- Closes the front of a countertop oven below its drop-down door. 2,000 a year.
- Datum: oven's left face x = 0, front face y = 0, counter z = 0 (mm).
- Left and right: column side faces at x = 58 and x = 534. The columns' front faces are at y = 0 and end at z = 29.
- Behind, at the bottom: the base's upturned front rim, front face y = 1, from z = 30 to 50.
- Behind, at the top: the chamber's front sheet, front face y = 50, 430 stainless, warm in use.
- Above: the door's lower edge sweeps a radius of 25.9 about an axis at y = 22, z = 124. It must not touch.
- Crumbs and spills land here and are wiped off with a wet cloth.

The part has to fill the front and bridge the 50 mm back to the chamber sheet. One L-shaped fold does both without a seam along the front edge, where dirt would collect.

The door's lowest point is 124 − 25.9 = 98.1, so the ledge lies at z = 96 and clears it by about 2 mm. The front leg runs down 67 mm to z = 29, level with the columns, and lies flat on the base's rim for welding. The length is 476 mm, from column to column.

It is 1 mm 430 stainless, laser-cut and folded once on the press brake. That is the same steel as the chamber sheet it is welded to, so the two grow alike, and it stands wet cleaning without a coating.

The model, in CadQuery:

```python
"""Apron."""

import cadquery as cq

SHEET = 1
BOTTOM = 29
JAMB_L = 58
JAMB_R = 534
SILL = 96
DOOR_T = 44
SEAL_GAP = 6
FRAME_Y = DOOR_T + SEAL_GAP

setback = 2 * SHEET

apron = (
    cq.Workplane("YZ", origin=(JAMB_L, 0, 0))
    .moveTo(FRAME_Y, SILL)
    .lineTo(setback, SILL)
    .tangentArcPoint((0, SILL - setback), relative=False)
    .lineTo(0, BOTTOM)
    .lineTo(SHEET, BOTTOM)
    .lineTo(SHEET, SILL - setback)
    .tangentArcPoint((setback, SILL - SHEET), relative=False)
    .lineTo(FRAME_Y, SILL - SHEET)
    .close()
    .extrude(JAMB_R - JAMB_L)
)

result = apron
```
